- A small lever that turns the clamping screw of a torch arm's joint. It hangs down when idle and is swung out for use.
- Screw head: 12 mm diameter, pointing down, with a slot 4 mm wide and 12 mm deep across its end.
- Hinge: a 3 mm cross pin through the head, 5 mm from its end and 7 mm from the slot's floor.
- Swing: at least 90° to either side of hanging.
- Grip: a 16 mm steel ball knob. Its hole has a 4.5 mm counterbore 1.5 mm deep, then 6 mm of M4 thread. Its centre lies 7 mm beyond its seat.
- Load: 100 N by hand at the ball, sideways, with the lever swung out. About 4 N m is wanted at the screw.
- Sweaty gloves, spatter.
- One per machine, so 300 a year.

4 N m from 100 N needs a lever of at least 40 mm. The ball seats 37 mm from the pin, which puts its centre at 44 mm and gives 4.4 N m.

The lever is an 8 mm rod, turned, with one end milled to a tongue 3.8 mm thick for the 4 mm slot. The tongue ends 4 mm past the pin. Its corners swing on a 5.7 mm radius and clear the slot's floor at 7 mm. The tongue is 14 mm long, so the full rod begins outside the head. A 3.2 mm hole lets it drop freely on the pin.

The hand bends the tongue across its thin side. At the head's edge that is 100 N × 38 mm, about 200 MPa. The M4 end sees up to 230 MPa if the ball's seat gives no support. Mild steel would be at its limit, so I use 42CrMo4, and chrome it for the hand.

CAD program (OpenSCAD, mm):

```openscad
// Lock handle. Hangs from its pin, and is swung out to turn the lock screw.
// Drawn upside down: the pin is at z = 0, and the ball's end points up.

$fn = 96;

END_PLAY = 0.2;
LOCK_HANDLE_L = 37;
LOCK_PIN_D = 3;
LOCK_ROD_D = 8;
LOCK_TONGUE_T = 3.8;
LOCK_TONGUE_L = 14;
BALL_THREAD_D = 4;
BALL_THREAD_L = 6;
BALL_THREAD_CHAMFER = 0.5;

eps = 0.01;

module rod() {
    top = LOCK_HANDLE_L + BALL_THREAD_L;
    rotate_extrude()
        polygon([
            [0, -LOCK_ROD_D / 2],
            [LOCK_ROD_D / 2, -LOCK_ROD_D / 2],
            [LOCK_ROD_D / 2, LOCK_HANDLE_L],
            [BALL_THREAD_D / 2, LOCK_HANDLE_L],
            [BALL_THREAD_D / 2, top - BALL_THREAD_CHAMFER],
            [BALL_THREAD_D / 2 - BALL_THREAD_CHAMFER, top],
            [0, top]
        ]);
}

module tongue_cuts() {
    w = LOCK_ROD_D - LOCK_TONGUE_T;
    for (side = [-1, 1])
        translate([side * LOCK_ROD_D / 2 - w / 2, -LOCK_ROD_D / 2, -LOCK_ROD_D / 2 - eps])
            cube([w, LOCK_ROD_D, LOCK_TONGUE_L + eps]);
}

module pin_hole() {
    rotate([90, 0, 90])
        cylinder(d = LOCK_PIN_D + END_PLAY, h = 2 * LOCK_ROD_D, center = true);
}

difference() {
    rod();
    tongue_cuts();
    pin_hole();
}
```
